The plate on which a cinema camera rides on top of a drone. It tilts up from level by 50 degrees about a hinge at its tail. Datum: the hinge line and the aircraft's centre line, nose toward -x.

- Three aluminium blocks, 10 x 10 mm on top and tapped M4, meet its underside at (0, ±47.5) and (-96.5, 7). The first two are the hinge, the third takes the prop.
- Nothing may stand above the plate at the blocks, as cameras lie there.
- Cameras up to 2 kg, with 1/4-20 or 3/8-16 base threads, must be placeable at several points between x = -80 and 0 for balance.
- Worst load: 84 N downward, at the camera's screw.
- Antennas stand more than 95 mm either side of the centre line.
- It should be light. Outdoor use in dry weather; 50 a year.

Between hinge and prop the plate is a beam 96.5 mm long. With 84 N near its middle, the weakest section is at the cross slots, 42 mm ahead of the hinge, where 67 mm of width remains. There 1.96 N m gives 19 MPa in a 3 mm plate. Phenolic laminate bears about 120 MPa for a moment and 50 MPa lastingly, so it will do, and it is light. I rout it from sheet.

The outline is an arrowhead: 123 mm wide over the hinge blocks, and narrowing to 33 mm at the nose, ahead of the single front block.

Holes of 6.5 mm take 1/4-20 screws. Two keyholes join a 10 mm hole for 3/8-16 with a 6.5 mm one. Together they spread the camera's possible places from 3 to 77.5 mm ahead of the hinge.

The M4 holes are countersunk, so the screws lie flush under the camera. Further small holes and 3.2 mm slots are spread over the plate.

The model, in FreeCAD:

```python
"""Camera plate. Its underside lies on z = 0, 12 mm above the hinge line."""

import FreeCAD as App
import Part
from FreeCAD import Vector

M4_HOLE = 4.2
M4_CSK = 9
BLOCK_W = 10
PIVOT_Y = 42.5
EYE_REACH = 96.5
UPPER_STAY_T = 3
STAY_Y = -1
CAM_T, CAM_TAIL, CAM_HALF = 3, 11, 61.5
CAM_OUTLINE = ((-130, 16.5), (-106, 26), (-45, CAM_HALF), (CAM_TAIL, CAM_HALF), (CAM_TAIL, 33))
CAM_HOLES = {3: ((-124.5, 0), (-123, 15.5), (-72.5, 19), (-27.5, 58), (0, 58)),
             6.5: ((-77.5, 0), (-60.5, 0), (-60.5, 12.5), (-31.5, 12.5), (-26, 0), (-3, 12.5)),
             8: ((-108.5, 12.5), (-52.5, 40))}
CAM_KEYHOLES, CAM_SPARE_CSK = (-47.5, -13.5), (-86.5, 29.5)
CAM_SLOT_W = 3.2
CAM_SLOTS = (((-105.5, 21.5), (-80, 21.5)), ((-70.5, 29.5), (-50, 29.5)), ((-42, 36), (-42, 57.5)), ((7.5, 36), (7.5, 57)), ((-78.5, 37.5), (-56, 50.5)))


def both_sides(points):
    return sorted({(x, side * y) for x, y in points for side in (-1, 1)})


def bar(a, b, width):
    """A round-ended bar or slot between two centres, as thick as the plate."""
    a, b = Vector(*a, 0), Vector(*b, 0)
    along = (b - a).normalize() * (width / 2)
    across = Vector(-along.y, along.x, 0)
    wire = Part.Wire([
        Part.LineSegment(a - across, b - across).toShape(),
        Part.Arc(b - across, b + along, b + across).toShape(),
        Part.LineSegment(b + across, a + across).toShape(),
        Part.Arc(a + across, a - along, a - across).toShape(),
    ])
    return Part.Face(wire).extrude(Vector(0, 0, CAM_T))


def holes(points, d):
    return [Part.makeCylinder(d / 2, CAM_T, Vector(x, y, 0)) for x, y in points]


def countersink(points, top, hole=M4_HOLE, seat=M4_CSK):
    """Through holes with 90 degree seats."""
    depth = (seat - hole) / 2
    return [Part.makeCylinder(hole / 2, top, Vector(x, y, 0)).fuse(
                Part.makeCone(hole / 2, seat / 2, depth, Vector(x, y, top - depth)))
            for x, y in points]


EYE_Y = STAY_Y + UPPER_STAY_T + BLOCK_W / 2
CAM_BLOCKS = ((-EYE_REACH, EYE_Y), *both_sides([(0, PIVOT_Y + BLOCK_W / 2)]))

points = [Vector(x, y, 0) for x, y in reversed(CAM_OUTLINE)]
points += [Vector(x, -y, 0) for x, y in CAM_OUTLINE]
tail = Part.Arc(points[-1], Vector(CAM_TAIL - 7.5, 0, 0), points[0])
plan = Part.Wire(Part.makePolygon(points).Edges + [tail.toShape()])
plate = Part.Face(plan).extrude(Vector(0, 0, CAM_T))

# the upright edges, at the corners of the outline
corners = [e for e in plate.Edges if abs(e.CenterOfMass.z - CAM_T / 2) < 1e-5]
plate = plate.makeFillet(4, corners)

cuts = []
for d, centres in CAM_HOLES.items():
    cuts += holes(both_sides(centres), d)
for x in CAM_KEYHOLES:
    keyhole = holes([(x, 0)], 10)[0].fuse(holes([(x + 4.5, 0)], 6.5)[0])
    cuts.append(keyhole)
for (ax, ay), (bx, by) in CAM_SLOTS:
    for side in (-1, 1):
        cuts.append(bar((ax, side * ay), (bx, side * by), CAM_SLOT_W))
cuts += countersink([*CAM_BLOCKS, *both_sides([CAM_SPARE_CSK])], CAM_T)

result = plate.cut(cuts).removeSplitter()
Part.show(result)
```
